The lid of a bench instrument turns on two 40 mm wide friction hinges. Their leaves lie on 1 mm steel sheet, on the lid on one side of the axis and on the cabinet's deck on the other. Each leaf needs a backing under the sheet: four a unit, 800 a year.

Measure from the middle of the hinge, on its axis. Two M4 screws come down through the sheet, 25 mm apart and 12.5 mm from the axis. The 1 mm steel side wall has its inner face 49 mm to one side. Keep 4 mm clear of the axis, where the lid's sheet ends and the deck's folds down by 44°. The middles of the two hinges are 350 mm apart.

If someone shoves the open lid against its stop, one hinge takes about 150 N at right angles to the sheet. The underside can't be reached with a spanner later.

Thin sheet alone would dish under the screws, so the load has to go to the side wall. Under each of the deck's two leaves I use a flat 3 mm DC01 plate, laser cut, 26 mm wide and just under 69 mm long. It starts 20 mm beyond the hinge's middle, level with the leaf's end, and stops 0.15 mm short of the wall for the weld.

Two 5.4 mm holes take pressed-in M4 nuts, so the screws go in from above. The plate's near edge lies 5.5 mm from the axis.

Held by the wall alone, the plate would see 150 x 49 / (26 x 3² / 6) = 188 MPa, too near yield. I therefore weld it to the sheet as well. The two together are 4 mm thick, and the stress falls to 7,350 / 69 = 106 MPa.

That sum takes the wall for a rigid clamp, which 1 mm sheet isn't: a strip of it as wide as the plate would see 7,350 / (26 x 1² / 6) = 1,700 MPa. The wall can hold the plate's end up, but can't keep it from tilting. On the deck, the fold beside the axis carries the load across to both walls. The lid's sheet has no such fold, so two such plates would tilt there and bend it. The lid's two leaves therefore share one bar, also laser cut from DC01, 32 x 3 mm and 447.7 mm long, with all four holes, welded to the sheet and to both walls. Such a bar needs only to be held up at its ends, and with 150 N on each hinge it sees the same 7,350 N mm, but now at the inner holes too. That is why it is 6 mm wider than the plate, on the side away from the axis: at a hole (32 - 5.4) x 4² / 6 = 71 mm³ are left, and 7,350 / 71 = 104 MPa. So the four leaves of a unit take two plates, left and right on the deck, and one bar: 400 plates and 200 bars a year. The model draws them as two separate pieces: its result is the deck's plate, and the lid's bar stands beside it under the name bar.

The model, in build123d:

```python
"""Hinge plate for the deck; the lid's bar is a piece of its own, drawn after it. The origin lies midway between the plate's two holes, amid the thickness. The hinge's axis runs along x at y = -12.5, and the side wall is on the +x side."""

from build123d import *

SHEET = 1
HINGE_PLATE_T = 3
SEAM = 0.15  # gap of a welded butt seam
CLINCH = {3: (4.2, 6.3, 1.5), 4: (5.4, 7.9, 2), 5: (6.4, 8.7, 2)}  # self-clinching nut: hole, body, height
WIDTH = 450
X_SIDE = WIDTH / 2
HINGE_L = 40
HINGE_HOLES = (25, 12.5)
HINGE_PLATE_W, HINGE_PLATE_EDGE = 26, 7
LID_BAR_W = 32
X_HINGE = 175
SIDES = (-1, 1)


def holes(places, d, depth=4):
    with Locations(*places):
        Hole(d / 2, depth)


def box(x, y, z, mode=Mode.ADD):
    """A block between two values on each axis."""
    with Locations((sum(x) / 2, sum(y) / 2, sum(z) / 2)):
        Box(abs(x[1] - x[0]), abs(y[1] - y[0]), abs(z[1] - z[0]), mode=mode)


with BuildPart() as plate:
    box((-HINGE_L / 2, X_SIDE - SHEET - SEAM - X_HINGE), (-HINGE_PLATE_EDGE, HINGE_PLATE_W - HINGE_PLATE_EDGE), (-HINGE_PLATE_T / 2, HINGE_PLATE_T / 2))
    fillet(plate.edges().filter_by(Axis.Z), 2)
    holes([Pos(s * HINGE_HOLES[0] / 2, 0, 0) for s in SIDES], CLINCH[4][0])

# The lid's bar backs both leaves there and reaches from wall to wall. Its origin lies amid its four holes, with the hinges' axis at y = 12.5.
with BuildPart() as bar:
    box([s * (X_SIDE - SHEET - SEAM) for s in SIDES], (HINGE_PLATE_EDGE - LID_BAR_W, HINGE_PLATE_EDGE), (-HINGE_PLATE_T / 2, HINGE_PLATE_T / 2))
    fillet(bar.edges().filter_by(Axis.Z), 2)
    holes([Pos(hinge * X_HINGE + s * HINGE_HOLES[0] / 2, 0, 0) for hinge in SIDES for s in SIDES], CLINCH[4][0])

result = plate.part
```
